In the gear case of a floor cleaner's brush roller, one gear passes the drive on to the roller's own gear and bridges the distance between them.

- Driving gear: 12 teeth, profile shift +0.3, centre 12 mm away.
- Driven gear: 28 teeth, profile shift +0.3, centre 16 mm away, 155° round from the first.
- Both are acetal, module 0.5, 20° pressure angle, and at least 3.5 mm wide.
- The part turns on a fixed, hardened steel pin, 2 mm in diameter, between two studs whose faces are 3.3 mm apart. The studs are 4.4 mm across.
- About 870 rpm. A jammed roller loads each mesh with up to 20 N.
- Greased for life; no hair or dust gets in.
- Quantity: 100,000 a year.

The two centre distances both lead to 36 teeth of module 0.5: (12 + 36) × 0.25 = 12 mm and (28 + 36) × 0.25 = 16 mm. A shift of −0.3 matches the +0.3 of both neighbours.

Since those are acetal, I mould this gear in PA6, which runs quietly against it and wears less than acetal on acetal. At 3 mm wide it has 0.3 mm of float between the studs. In a jam, 20 N with a form factor of about 0.3 gives 20 / (3 × 0.5 × 0.3) = 44 MPa. Nylon stands that for a moment, though not as a steady load.

The bore is 2.12 mm and runs straight on the greased pin, so no bush is needed. A ring recess, 1.2 mm deep in one face, leaves a 1.8 mm web between hub and rim. The walls are then nearly equal, and the teeth shrink evenly and stay round.

CAD program (CadQuery, mm):

```python
"""Idler gear."""

import math
import cadquery as cq

WHEEL = (36, 0.5, -0.3)
WHEEL_W = 3
PIN_D = 2


def polar(r, angle):
    return r * math.cos(math.radians(angle)), r * math.sin(math.radians(angle))


def bore(d, depth, lead=0.3):
    """A hole with a lead-in chamfer at its mouth."""
    return turned((0, 0), (d / 2 + lead, 0), (d / 2, lead), (d / 2, depth), (0, depth))


def turned(*corners):
    """A section (radius, height) revolved about z."""
    return cq.Workplane("XZ").polyline(corners).close().revolve(360, (0, 0), (0, 1))


def teeth(gear):
    """Involute spur teeth of 20 degrees, with a tooth on +x, thinned by 0.08 module for backlash."""
    count, module, shift = gear
    pressure, pitch = math.radians(20), count * module / 2
    base, tip, root = pitch * math.cos(pressure), pitch + module * (0.92 + shift), pitch - module * (1.25 - shift)
    middle = (base + tip) / 2

    def half(r):
        roll = math.acos(min(base / r, 1))
        return math.degrees((math.pi / 2 - 0.08 + 2 * shift * math.tan(pressure)) / count + math.tan(pressure) - pressure - math.tan(roll) + roll)

    profile = cq.Workplane("XY").moveTo(*polar(root, -half(root)))
    for k in range(count):
        at = 360 * k / count
        if k > 0:
            profile = profile.lineTo(*polar(root, at - half(root)))
        profile = (
            profile.lineTo(*polar(base, at - half(base)))
            .threePointArc(polar(middle, at - half(middle)), polar(tip, at - half(tip)))
            .lineTo(*polar(tip, at + half(tip)))
            .threePointArc(polar(middle, at + half(middle)), polar(base, at + half(base)))
            .lineTo(*polar(root, at + half(root)))
        )
    return profile.close()


gear = (
    teeth(WHEEL)
    .extrude(WHEEL_W)
    .cut(turned((2.6, 0), (6.8, 0), (6.6, 1.2), (2.8, 1.2)))
    .cut(bore(PIN_D + 0.12, WHEEL_W, 0.2))
)

result = gear
```
